- Thumb slide that releases the paper clamp of a file by wedging two spring rods apart.
- Datum: underside of the clamp's 0.6 mm steel top plate; y along the clamp.
- Plate slot: 7.4 mm wide, from y -25 to 7. The button moves 18 mm between its ends, from y -18 (grip) to 0 (released).
- Rods: 2 mm thick, running along the clamp on either side of the slot, their tops 1.9 mm below the datum. Released, their centres must stand 12.6 mm apart at y 0; at y -18 they leave about 13 mm free between them.
- Paper lies 5.9 mm below the datum.
- Loads: thumb push up to 32 N; each rod presses back with 34 N.
- It must slide dry and stay captive without fasteners.
- 500,000 a year.

Dry sliding on steel under load, in a small shape with several steps, suits moulded acetal.

The button is held only by its neighbours. A flange of 14 x 32 mm and 1.7 mm thick lies in the 1.9 mm between plate and rods, too wide for the slot above. A 7 x 14 mm pad stands up through the slot, and its ends meet the slot's ends after 18 mm.

Rods with centres 12.6 mm apart leave 10.6 mm between them, which is the diameter of the round cam below the flange. The cam is 3.8 mm deep, so it covers the rods' full thickness and stays off the paper. It is hollow, with a wall of about 2 mm, to keep the moulding even.

A push of 32 N needs more than a flat pad, so a ridge 4 mm high crosses it. The outer walls have draft, and there are no undercuts. The roots of ridge and cam are rounded to 0.4 mm.

The part in CadQuery (millimetres):

```python
"""Button."""

import cadquery as cq

WIRE = 4
ROD_D = 2
ROD_PINCH, ROD_FREED = 0.6, 3.9  # each rod is sprung so far by the file's 4 mm wire posts, which the two rods grip between them, and so far at its middle by the cam
ROD_X = (WIRE + ROD_D) / 2 - ROD_PINCH
PAD_W, PAD_L, PAD_H, FLANGE_W, FLANGE_L, FLANGE_T = 7, 14, 1.4, 14, 32, 1.7
THUMB_H = 4
CAM_H = 3.8
CAM_D = 2 * (ROD_X + ROD_FREED) - ROD_D


def rounded_rect(width, length, radius):
    return cq.Sketch().rect(width, length).vertices().fillet(radius)


flange = cq.Workplane("XY").placeSketch(rounded_rect(FLANGE_W, FLANGE_L, 2)).extrude(-FLANGE_T, taper=1)
pad = cq.Workplane("XY").placeSketch(rounded_rect(PAD_W, PAD_L, 1)).extrude(PAD_H, taper=1)
# the ridge that the thumb pushes
ridge = (
    cq.Workplane("XY", origin=(0, 0, PAD_H))
    .placeSketch(rounded_rect(PAD_W - 1.2, 2.8, 0.8))
    .extrude(THUMB_H, taper=5)
)
# the cam that spreads the rods
cam = cq.Workplane("XY", origin=(0, 0, -FLANGE_T)).circle(CAM_D / 2).extrude(-CAM_H, taper=0.5)
hollow = (
    cq.Workplane("XY", origin=(0, 0, -FLANGE_T - CAM_H))
    .circle(CAM_D / 2 - 2)
    .extrude(CAM_H + 1, taper=1)
)

button = flange.union(pad).union(ridge).union(cam).cut(hollow)

# floor of the hollow
floor_z = -FLANGE_T + 1
button = button.edges(cq.selectors.BoxSelector((-1, -1, floor_z - 0.1), (1, 1, floor_z + 0.1))).fillet(0.4)

# roots of the ridge and of the cam
for x, y, z in ((3, 1.5, PAD_H), (1, 1, -FLANGE_T)):
    button = button.edges(cq.selectors.BoxSelector((-x, -y, z - 0.01), (x, y, z + 0.01))).fillet(0.4)

result = button
```
